A small camera on a quadcopter's nose hangs between two identical side plates by M2 screws, and its tilt is set by hand. The plate stands upright between two decks 27 mm apart and 2.5 mm thick, which are drawn together by screws close by. Take y from the frame's centre, negative to the nose, and height from the lower deck's top face: the camera's screw is at y = -82, 13.5 mm up. The decks have round-ended slots 2.1 mm wide. Those below run from y = -85.75 to -78.25 and from -69.25 to -61.75. Those above run from -76.65 to -69.75, and from -83.75 forwards to the deck's open edge at -88. It should guard the lens in a crash. We use 4,000 a year.

The slots are 2.1 mm wide, so 2 mm carbon-epoxy sheet fits them with little play, and is drilled and routed to shape.

The plate holds itself. It has two tabs below and two above, each 2.4 mm high so that it stays inside the 2.5 mm deck. Between the tabs it is 27.1 mm high, 0.1 mm more than the gap, so the deck screws clamp it. A router can't cut a sharp inside corner, so a 1.6 mm relief at each tab's root lets the shoulders seat; 0.4 mm chamfers help the tabs in.

The front edge reaches y = -96, 14 mm ahead of the camera's screw, so it takes a knock first for any lens that reaches less far; a longer one sticks out. A heel runs back along the lower deck to the second foot. The pivot hole is 2.2 mm, and a V-shaped slot of the same width lies in front of it.

The part in CadQuery (millimetres):

```python
"""Camera plate."""

from math import atan2, degrees, hypot
import cadquery as cq

PLATE_T, CAMERA_T = 2.5, 2
GAP = 27  # clear height between the plates
M2_CLEAR = 2.2
CAMERA_NIP = 0.1  # higher than the gap: the nose screws clamp the camera plates between top and bottom plate
CAMERA_H = GAP + CAMERA_NIP
TAB_H = PLATE_T - CAMERA_NIP
TAB_CHAMFER = 0.4
TOP_TAB, FRONT_TAB = (-75.9, -70.5), (-88, -84.5)
FOOT_TABS = ((-85, -79), (-68.5, -62.5))
CAMERA_FRONT = [(FRONT_TAB[0], CAMERA_H), (-96, 16), (-96, 11), (-89.2, 0)]
CAMERA_BACK = [(-60.5, 0), (-60.5, 6.5), (-73, 11.2), (-75, 15.5), (-68, CAMERA_H)]
CAMERA_CORNER_R, TAB_RELIEF_D = 2, 1.6
CAMERA_PIVOT = (-82, GAP / 2)  # M2 side screws of an FPV camera
CHEVRON_TIP, CHEVRON_END, CHEVRON_RISE = -87.2, -82.7, 4.2


def camera_blank(thickness):
    """Drawn flat: x is the frame's y, y the height above the bottom plate."""
    points, roots = list(CAMERA_FRONT), []
    for a, b in FOOT_TABS:
        points += [(a, 0), (a, -TAB_H), (b, -TAB_H), (b, 0)]
        roots += [(a - TAB_RELIEF_D / 2, 0), (b + TAB_RELIEF_D / 2, 0)]
    (b, a), c = TOP_TAB, FRONT_TAB[1]
    top, crown = CAMERA_H, CAMERA_H + TAB_H
    points += CAMERA_BACK + [(a, top), (a, crown), (b, crown), (b, top), (c, top), (c, crown), (FRONT_TAB[0], crown)]
    roots += [(a + TAB_RELIEF_D / 2, top), (b - TAB_RELIEF_D / 2, top), (c + TAB_RELIEF_D / 2, top)]
    between_tabs = cq.selectors.BoxSelector((-100, 1, -1), (0, GAP - 1, thickness + 1))
    blank = (
        cq.Workplane("XY")
        .polyline(points)
        .close()
        .extrude(thickness)
        .edges("|Z")
        .edges(between_tabs)
        .fillet(CAMERA_CORNER_R)
        .edges("|Z")
        .edges("<Y or >Y")
        .chamfer(TAB_CHAMFER)
    )
    reliefs = cq.Workplane("XY").pushPoints(roots).circle(TAB_RELIEF_D / 2).extrude(thickness)
    return blank.cut(reliefs)  # lets the square tabs seat


def camera_chevron(thickness):
    chevron = cq.Workplane("XY")
    run = CHEVRON_END - CHEVRON_TIP
    for rise in (CHEVRON_RISE, -CHEVRON_RISE):
        chevron = chevron.union(
            cq.Workplane("XY")
            .center(CHEVRON_TIP + run / 2, CAMERA_PIVOT[1] + rise / 2)
            .slot2D(hypot(run, rise) + M2_CLEAR, M2_CLEAR, degrees(atan2(rise, run)))
            .extrude(thickness)
        )
    return chevron


pivot_hole = cq.Workplane("XY").pushPoints([CAMERA_PIVOT]).circle(M2_CLEAR / 2).extrude(CAMERA_T)

result = camera_blank(CAMERA_T).cut(camera_chevron(CAMERA_T)).cut(pivot_hole)
```
